- Fixed internal gear and middle housing of a two-stage planetary gearbox. Datum: its front face.
- Six planets, module 0.5, 20 degrees, 15 teeth, their centres 8.25 mm from the axis. Three run from 7.5 to 13.5 mm, three from 18.2 to 24.2. Their sun gears have 18 teeth.
- Housings at both ends, 36 mm in diameter, the rear one at 26.5 mm. Each enters with a spigot 25.95 in diameter and 1.5 long.
- A loose washer, 25.7 in diameter and 0.46 thick, lies ahead of the rear spigot.
- Four M2 screws pass through on a 30 mm circle and clamp the three housings.
- Two carriers, 22.6 in diameter, turn inside.
- Loads: 14 N per tooth contact; 0.71 N m through the front joint.
- Brass and acetal planets, grease, 5,000 hours. Motors stand at 40 mm pitch.
- 50,000 a year.

With 18-tooth suns and 15-tooth planets, the ring needs 18 + 2 × 15 = 48 teeth. Both sets of planets have the same teeth and orbit, so one row runs right through and a single broach cuts it. I use 42CrMo4 tube, turned, broached, drilled and blackened; the steel teeth have to outlast the planets.

The tooth tips stand on 23.3 mm. This clears the planets' roots by 0.27 mm and the carriers by 0.35.

A recess of 26 mm at each end is wider than the tooth roots at 25.25, so the spigots centre on a plain turned bore. It is 2.1 deep: at the rear, the 1.5 spigot and the 0.46 washer leave 0.14 mm of play.

The screw holes are 2.4 mm. They leave 0.8 mm of wall to the recess and 1.8 to the outside at 36 mm, which matches the neighbours and stays well inside the pitch.

The part in FreeCAD (millimetres):

```python
"""Ring gear."""

import math
import FreeCAD as App
import Part
from FreeCAD import Vector

BODY_D = 36
RING_L = 26.5
CASE_PCD = 30
CASE_SCREWS = 4
CASE_HOLE = 2.4
RECESS_D = 26
RECESS_L = 2.1
RECESS_LEAD = 0.2
MODULE = 0.5
PRESSURE_ANGLE = 20
BACKLASH = 0.06
SUN_TEETH = 18
PLANET_TEETH = 15
RING_TEETH = SUN_TEETH + 2 * PLANET_TEETH
RING_TIP_D = 23.3  # tips shortened to clear the planets' roots


def polar(r, angle):
    return Vector(r * math.cos(math.radians(angle)), r * math.sin(math.radians(angle)), 0)


def half_tooth(teeth, r, thinned):
    """Half the angle that an involute tooth covers at radius r."""
    alpha = math.radians(PRESSURE_ANGLE)
    roll = math.acos(min(1, MODULE * teeth / 2 * math.cos(alpha) / r))
    return math.degrees((math.pi / 2 - thinned / MODULE) / teeth + math.tan(alpha) - alpha - math.tan(roll) + roll)


def gear_outline(teeth, inner, outer, thinned):
    """Outline to be cut out between two radii: its teeth are the ring's tooth spaces, one of them on +x."""
    foot = max(inner, MODULE * teeth / 2 * math.cos(math.radians(PRESSURE_ANGLE)))
    flank = [(r, half_tooth(teeth, r, thinned)) for r in (foot, MODULE * teeth / 2, outer)]
    step = 360 / teeth
    edges = []
    for at in (k * step for k in range(teeth)):
        rising, falling = ([polar(r, at + side * half) for r, half in flank] for side in (-1, 1))
        edges += [
            Part.Arc(rising[0], rising[1], rising[2]).toShape(),
            Part.Arc(rising[2], polar(outer, at), falling[2]).toShape(),
            Part.Arc(falling[2], falling[1], falling[0]).toShape(),
            Part.Arc(falling[0], polar(inner, at + step / 2), polar(foot, at + step - flank[0][1])).toShape(),
        ]
    return Part.Wire(edges)


def ring_outline():
    return gear_outline(RING_TEETH, RING_TIP_D / 2, MODULE * (RING_TEETH / 2 + 1.25), -BACKLASH / 2)


gear = Part.makeCylinder(BODY_D / 2, RING_L)

# Recesses with their lead-in chamfers
recess_r = RECESS_D / 2
gear = gear.cut(Part.makeCylinder(recess_r, RECESS_L))
gear = gear.cut(Part.makeCylinder(recess_r, RECESS_L, Vector(0, 0, RING_L - RECESS_L)))
gear = gear.cut(Part.makeCone(recess_r + RECESS_LEAD, recess_r, RECESS_LEAD))
gear = gear.cut(Part.makeCone(recess_r, recess_r + RECESS_LEAD, RECESS_LEAD, Vector(0, 0, RING_L - RECESS_LEAD)))

# Case screw holes
for k in range(CASE_SCREWS):
    gear = gear.cut(Part.makeCylinder(CASE_HOLE / 2, RING_L, polar(CASE_PCD / 2, k * 360 / CASE_SCREWS)))

# Teeth
gear = gear.cut(Part.Face(ring_outline()).extrude(Vector(0, 0, RING_L)))

result = gear
Part.show(result)
```
